Where a steel frame is bolted down through the overhanging deck edge of an aluminium hull, the 4 mm deck needs help under each M12 bolt. Datum is the hull's outer side face: the bolt stands 50 mm out, the deck's edge is 90 mm out, and two upright 5 mm brackets of 5052 sheet flank the bolt with faces 64 mm apart. An insulating bush with a 16 mm shank and a 44 mm flange comes up from below and may sit up to 4 mm off centre in any direction. When one float is buried the bolt pulls with about 2.8 kN. The spot is often wet, and there are eight per hull, 480 a year.

The pull has to cross from the bush to the two brackets, so this is a short, thick beam under the deck. I make it 64 mm long to fill the space between the brackets and 86 mm wide, which stops 4 mm short of the deck's edge.

The hole is 24 mm: the 16 mm shank plus 4 mm all round. The 44 mm flange still covers it when off centre. Beside the hole 62 mm of width remains. Each half of the flange leads 1.4 kN to a bracket about 21 mm away. That is 29 N m, and 8 mm of thickness sees about 45 MPa; 4 mm would see about 180 MPa, too much for welded 5052.

Aluminium 5052-H32 welds to deck and brackets. A laser cuts outline and hole in one go.

The part in CadQuery (millimetres):

```python
"""Bolt backing, about the middle of its underside: the hull's outer side face lies at y = -43, the deck's edge toward +Y and the deck on top, at z = 8.

BEARER_Y (the bolt), HULL_Y (the side face) and DECK_Y (the deck's edge) are measured from the hull's centreline.
"""

import cadquery as cq

BEARER_Y = 690
HULL_Y = 640
DECK_Y = 730
DECK_HOLE = 24
BACKING_W = 64
BACKING_T = 8

LIP, LIP_Y = DECK_Y - HULL_Y - 4, (DECK_Y + HULL_Y - 4) / 2

result = (
    cq.Workplane("XY")
    .rect(BACKING_W, LIP)
    .moveTo(0, BEARER_Y - LIP_Y)
    .circle(DECK_HOLE / 2)
    .extrude(BACKING_T)
)
```
